- Gives a rack's bonding lead a screw point on the painted steel face of a power strip.
- Datum: the outer surface of the face, which is 1 mm sheet with a 9.4 mm hole.
- Takes an M5 × 8 screw with a 1.2 mm spring washer and a ring lug.
- The lug can swing round while it is tightened: a nut 5 mm high begins 12.5 mm to the left of the post's axis, and a flange 3 mm high begins 6.5 mm to the right. Above the nut, from 16.3 mm to the left, a breaker's reset button stands 6.5 mm above the face, and 10.5 mm when tripped.
- Tightening torque: 2.5 N·m, with no access from behind.
- The joint to the sheet must conduct for life, and the lug's seat must stay bare without rusting.
- 20,000 a year.

A bare seat that must not rust rules out plated steel with a scratched face, so the post is stainless 304. It is cold headed from wire, drilled and tapped M5.

It enters from behind: a 9 mm body passes through the hole, and a 12.5 mm head stays inside. Under the head a raised ring, 11.3 mm across and 0.4 mm high, concentrates the current for projection welding. The weld makes the earth joint and also stops the post turning. At 2.5 N·m the ring carries 2,500 / 5.65 = 442 N; even over its 0.3 mm crest alone, π × 11.3 × 0.3 = 10.6 mm², that is 42 MPa.

The top stands 6 mm above the face as drawn, and about 6.4 mm once the ring has melted down, so a swinging lug clears both the nut and the flange. It does not clear the reset button: a lug or lead that reaches 16.3 mm to the left runs against it, or lies in the way of its 4 mm travel. The lead must therefore be held pointing up or down while the screw is tightened. The thread runs right through, so the screw cannot bottom before it clamps. The top is masked when the case is painted.

CAD program (CadQuery, mm):

```python
"""Earth post. Its ring is welded behind the face; its stainless top is left unpainted for the site's earth lug.

z = 0 is the inside of the sheet, 1 mm behind the brief's datum; z points out of the face.
"""

import cadquery as cq

M5 = 5
SHEET = 1
POST_D = 9
POST_H = 6
POST_HEAD = 12.5
POST_HEAD_T = 1.5
RING_D, RING_W, RING_LAND, RING_H = 11.3, 1, 0.3, 0.4  # the weld's projection, drawn before it melts down


def post_profile():
    """Radius and height round the post: head, ring projection and body."""
    head, body, ring, top = POST_HEAD / 2, POST_D / 2, RING_D / 2, SHEET + POST_H
    return [(0, -RING_H - POST_HEAD_T), (head, -RING_H - POST_HEAD_T), (head, -RING_H),
            (ring + RING_W / 2, -RING_H), (ring + RING_LAND / 2, 0), (ring - RING_LAND / 2, 0), (ring - RING_W / 2, -RING_H),
            (body, -RING_H), (body, top), (0, top)]


post = (
    cq.Workplane("XZ")
    .polyline(post_profile())
    .close()
    .revolve(360, (0, 0, 0), (0, 1, 0))
    .faces(">Z")
    .workplane()
    .hole(M5)
)

result = post
```
